Two of these posts stand at the rear of a small indoor robot. They tie its levels together and carry a marker plate that people use as a handle. Heights are from the post's lower end.

- 0 to 4 mm: plate with an M4 thread.
- 46.5 to 48.5 mm: deck, 4.5 mm hole, clamped from both sides.
- 88.9 to 90.5 mm and 115.5 to 117.1 mm: circuit boards, 4.3 mm holes, with a 25 mm spacer between them and nuts outside.
- 211.5 mm: a collar with a 4.2 mm bore begins. Its seat for the post's end is at 217 mm.
- 214.5 mm: a screw in the collar has a dog 2 mm in diameter and 1 mm long, which must stop the collar lifting off.
- Lifting: 15.7 N, at worst all on one post.
- Sideways push on the marker: 20 N, shared by four posts.
- Dry indoor air, frequent handling.
- 100 a year.

Nuts have to clamp the deck and both boards, and the lower end screws into a plate, so the post is one M4 thread from end to end, 217 mm long. It is C45 steel, threaded and grooved on a lathe, then zinc plated against handling.

From the upper board's nut to the collar's screw is 93 mm. With the collar taken as a loose joint, a quarter of the 20 N push bends the post by 5 × 93 = 465 N mm, or 153 MPa at the thread's root, which C45 bears.

A groove 2.2 mm wide and 2.6 mm in diameter takes the 2 mm dog, centred 2.5 mm below the upper end. The lifted robot then hangs on a shoulder and not on a screw's grip. If one post takes the whole 15.7 N, the groove sees 15.7/5.3 = 3 MPa. Both ends have 0.4 mm chamfers to start nuts and collar.

The part in build123d (millimetres):

```python
"""Rear post. Its upper end is z = 0; the lower end, from which the brief's heights run, is z = -217."""

from build123d import *

M4 = 4
ROD_CHAMFER = 0.4
GROOVE_D, GROOVE_W = 2.6, 2.2  # in each post's end, for the collar screw's dog
COLLAR_L = 11
COLLAR_ON_ROD = 5.5
COLLAR_SCREW_Z = 3
KEY_STEP = 6  # the rear collars are this much longer and their posts shorter, so the marker seats one way only
CASTOR_H = 15
SHIM_T = 2.5
DISC_T = 4
DISC_TOP = 250
BELLY_UNDER = CASTOR_H + SHIM_T
DISC_UNDER = DISC_TOP - DISC_T
COLLAR_Z = DISC_UNDER - COLLAR_L
ROD_TOP = COLLAR_Z + COLLAR_ON_ROD
ROD_L = ROD_TOP - BELLY_UNDER
GROOVE_FROM_END = COLLAR_ON_ROD - COLLAR_SCREW_Z
DOWN = (Align.CENTER, Align.CENTER, Align.MAX)
length = ROD_L - KEY_STEP

with BuildPart() as rod:
    Cylinder(M4 / 2, length, align=DOWN)
    chamfer(rod.edges(), ROD_CHAMFER)
    with BuildSketch(Plane.XZ):
        with Locations((GROOVE_D / 2, -GROOVE_FROM_END)):
            Rectangle(M4, GROOVE_W, align=(Align.MIN, Align.CENTER))
    revolve(axis=Axis.Z, mode=Mode.SUBTRACT)

result = rod.part
```
